Between a steel stop cam and the roof of an aluminium housing, a ring must keep metal from rubbing on metal as the shaft turns 90 degrees. From the cam's upper face, 27.5 mm across, the roof is 3.3 mm up, in a 27 mm spot face whose central hole has a 19.7 mm mouth; the shaft's spline ends 1.5 mm down, and above it the shaft is 17.95 mm. In assembly the housing is upside down: the ring goes in first through a 27.5 mm hole, and the cam is laid on it and must stay centred until the shaft comes through both. The cam's bore is 21.2 mm across its two flats and 21.6 elsewhere. An O-ring on the shaft, 19.3 mm outside, follows through the ring. The load is light: the 0.3 kg shaft when mounted upside down, and small pushes from the valve stem. Yearly need: 10,000.

Two jobs meet here, a thrust face and a temporary centring for the cam, and one acetal moulding does both. The thrust flange is 26 mm across, so it passes the 27.5 mm hole and lies loosely in the spot face. At 2.9 mm thick it leaves 0.4 mm of float under the roof.

A pilot, 21 mm across and 1.2 mm long, stands in the cam's bore with 0.1 mm a side at the flats, 0.3 elsewhere, and ends 0.3 mm short of the spline. It holds the cam in place until the shaft arrives.

The bore is 18.4 mm, clear of the shaft. A 0.6 mm chamfer opens it to 19.6 mm on the side where the O-ring enters, so the ring is squeezed in and not cut. Two dimples, 2 mm across and 0.5 mm deep, keep grease on the face that rubs on the housing.

The part in OpenSCAD (millimetres):

```openscad
// Inner thrust ring.

$fn = 96;
eps = 0.01;

SPLINE_FLATS = 21;
INNER_RING_D = 26;
INNER_RING_T = 2.9;
RING_CHAMFER = 0.3;
DIMPLE_D = 2;
DIMPLE_R = 11.2;
DIMPLE_H = 0.5;
RING_PILOT_D = SPLINE_FLATS;  // centres the cam until the shaft is through both
RING_PILOT_H = 1.2;
RING_BORE_D = 18.4;
RING_LEAD_IN = 0.6;

module ring_profile() {
    polygon([
        [RING_BORE_D / 2 + RING_LEAD_IN, -RING_PILOT_H],
        [RING_PILOT_D / 2 - RING_CHAMFER, -RING_PILOT_H],
        [RING_PILOT_D / 2, -RING_PILOT_H + RING_CHAMFER],
        [RING_PILOT_D / 2, 0],
        [INNER_RING_D / 2, 0],
        [INNER_RING_D / 2, INNER_RING_T - RING_CHAMFER],
        [INNER_RING_D / 2 - RING_CHAMFER, INNER_RING_T],
        [RING_BORE_D / 2, INNER_RING_T],
        [RING_BORE_D / 2, -RING_PILOT_H + RING_LEAD_IN]
    ]);
}

difference() {
    rotate_extrude() ring_profile();
    for (a = [90, 270])
        rotate([0, 0, a])
            translate([DIMPLE_R, 0, INNER_RING_T - DIMPLE_H])
                cylinder(d = DIMPLE_D, h = DIMPLE_H + eps);  // grease pockets
}
```
